A window cleaning robot's fan throws its air out at the rim. This part must gather it and send it up round the motor, out through the deck. Heights are from the fan mount's top face, on the fan's axis.

- Mount: outer radius 39.7 mm, with four ears at radius 44 mm, at 68, 128, 248 and 308 degrees, for 2.9 mm screws. Its vanes reach radius 37 mm and z = 5.2. The air comes up through it between radius 31 and 35.7 mm.
- Motor: 35.8 mm across, up to z = 34.5, warm.
- Deck: underside at z = 17, with a hole of radius 24.7 mm; a kerb rises to z = 22.
- Air: 3.5 l/s; as little as possible may leak into the body.
- The motor's two 1.8 mm wires leave at 35 degrees, at about z = 10.
- Other leads cross the body at y = ±29, between z = 10 and 16, and must stay in place while the deck goes on.
- 50,000 are needed a year.

The air arrives at radius 31 to 35.7 mm and has to leave within 22.5 mm, so the shape is a low bowl with a chimney. Its roof is at z = 6, just over the mount's vanes, and the inner corner into the chimney is rounded by 2.5 mm to ease the turn. Between motor and chimney about 580 mm² is open, which 3.5 l/s passes at 6 m/s.

It is injection-moulded PC-ABS, for the motor's warmth, with 2 mm walls. The chimney ends at z = 21, inside the deck's hole and above its top face, so the air leaves outside the body.

Two curved ribs at radius 35 mm stand on the roof up to z = 16.5. With the chimney they form a channel on each side for the crossing leads, and end 0.5 mm under the deck.

A 6 mm notch at 35 degrees lets the motor's wires out and is open at the top, so they are laid in; a bead of silicone then closes it. Four 1.5 mm ears share the mount's screws.

The model, in CadQuery:

```python
"""Fan hood. Turns the air inward and leads it up round the motor and out through the deck. The leads that cross the body lie between its chimney and two ribs.

Heights here count from the window pane: the fan mount's top face, the brief's zero, is at 51.
"""

import math
import cadquery as cq

WALL = 2
DRAFT = 0.6
Z_DECK = 70
Z_CEILING = Z_DECK - WALL
SCREW = dict(d=2.9, length=9.5, head_d=5.5, head_h=2.4, pilot=2.3, clear=3.2, boss=6.2)
FAN_SCREW_R, FAN_SCREW_ANGLES = 44, (68, 128, 248, 308)
EAR_D = 7.4
HOOD_EAR_T = 1.5
FAN_WELL_R = 37.4
Z_MOUNT = 49
CHIMNEY_R, Z_HOOD_ROOF, Z_CHIMNEY = 22.5, 57, Z_DECK + 2
FAN_LEAD_ANGLE, FAN_LEAD_NOTCH = 35, 6
GUIDE_R, GUIDE_SPAN, Z_GUIDE = 35, 28, Z_CEILING - 0.5


def outline(points):
    """A closed outline through (x, y) corners; a third number rounds that corner."""
    corners = [p[:2] for p in points]
    sketch = cq.Sketch().polygon(corners + corners[:1])
    for x, y, radius in (p for p in points if len(p) == 3):
        sketch = sketch.reset().vertices(cq.selectors.NearestToPointSelector((x, y, 0))).fillet(radius)
    return sketch.reset()


def turned(points):
    """The solid that a section of (radius, height) corners sweeps about Z."""
    return cq.Workplane("XZ").placeSketch(outline(points)).revolve(360, (0, 0, 0), (0, 1, 0))


def polar(radius, angle):
    return radius * math.cos(math.radians(angle)), radius * math.sin(math.radians(angle))


FAN_SCREWS = [polar(FAN_SCREW_R, angle) for angle in FAN_SCREW_ANGLES]


def fan_flange(bore_r, z, thickness):
    """The ring with four ears that mount and hood share."""
    base = (0, 0, z)
    flange = cq.Workplane("XY", origin=base).circle(FAN_WELL_R + WALL + 0.3).extrude(thickness)
    for angle in FAN_SCREW_ANGLES:
        ear = (
            cq.Workplane("XY", origin=base)
            .center(*polar(FAN_SCREW_R / 2, angle))
            .slot2D(FAN_SCREW_R + EAR_D, EAR_D, angle)
            .extrude(thickness)
        )
        flange = flange.union(ear)
    bore = cq.Workplane("XY", origin=base).circle(bore_r).extrude(thickness)
    holes = cq.Workplane("XY", origin=base).pushPoints(FAN_SCREWS).circle(SCREW["clear"] / 2).extrude(thickness)
    return flange.cut(bore).cut(holes)


def lead_guide(z, width):
    """A rib along an arc about Z, with round ends, which narrows toward its top."""
    root = width / 2
    tip = root - (Z_GUIDE - z) * math.tan(math.radians(DRAFT))
    rib = (
        cq.Workplane("XZ")
        .polyline([(GUIDE_R - root, z), (GUIDE_R + root, z), (GUIDE_R + tip, Z_GUIDE), (GUIDE_R - tip, Z_GUIDE)])
        .close()
        .revolve(GUIDE_SPAN, (0, 0, 0), (0, 1, 0))
    )
    first_end = (
        cq.Workplane("XZ", origin=(GUIDE_R, 0, 0))
        .polyline([(-root, z), (0, z), (0, Z_GUIDE), (-tip, Z_GUIDE)])
        .close()
        .revolve(180, (0, 0, 0), (0, 1, 0))
    )
    last_end = (
        first_end.rotate((GUIDE_R, 0, 0), (GUIDE_R, 0, 1), 180)
        .rotate((0, 0, 0), (0, 0, 1), GUIDE_SPAN)
    )
    return rib.union(first_end).union(last_end).rotate((0, 0, 0), (0, 0, 1), 90 - GUIDE_SPAN / 2)


def fan_lead_notch():
    """The fan's lead leaves the chimney here, and a bead of silicone shuts the notch round it"""
    down = cq.Plane(origin=(0, 0, Z_CHIMNEY), xDir=(1, 0, 0), normal=(0, 0, -1))
    return (
        cq.Workplane(down)
        .center(CHIMNEY_R + 1, 0)
        .rect(6, FAN_LEAD_NOTCH)
        .extrude(Z_CHIMNEY - (Z_HOOD_ROOF + WALL + 1.2), taper=3)
        .rotate((0, 0, 0), (0, 0, 1), FAN_LEAD_ANGLE)
    )


foot, r, roof, top = Z_MOUNT + WALL, FAN_WELL_R, Z_HOOD_ROOF, Z_CHIMNEY
hood = turned([(r, foot), (r + WALL, foot), (r + 1.8, roof + WALL, 3), (CHIMNEY_R + WALL, roof + WALL, 1), (CHIMNEY_R + 1.7, top),
               (CHIMNEY_R - 0.15, top), (CHIMNEY_R, roof, 2.5), (r - 0.1, roof, 1.2)])
guide = lead_guide(roof + WALL, 1.4)

result = (
    hood.union(fan_flange(r + 1, foot, HOOD_EAR_T))
    .union(guide)
    .union(guide.rotate((0, 0, 0), (0, 0, 1), 180))
    .cut(fan_lead_notch())
)
```
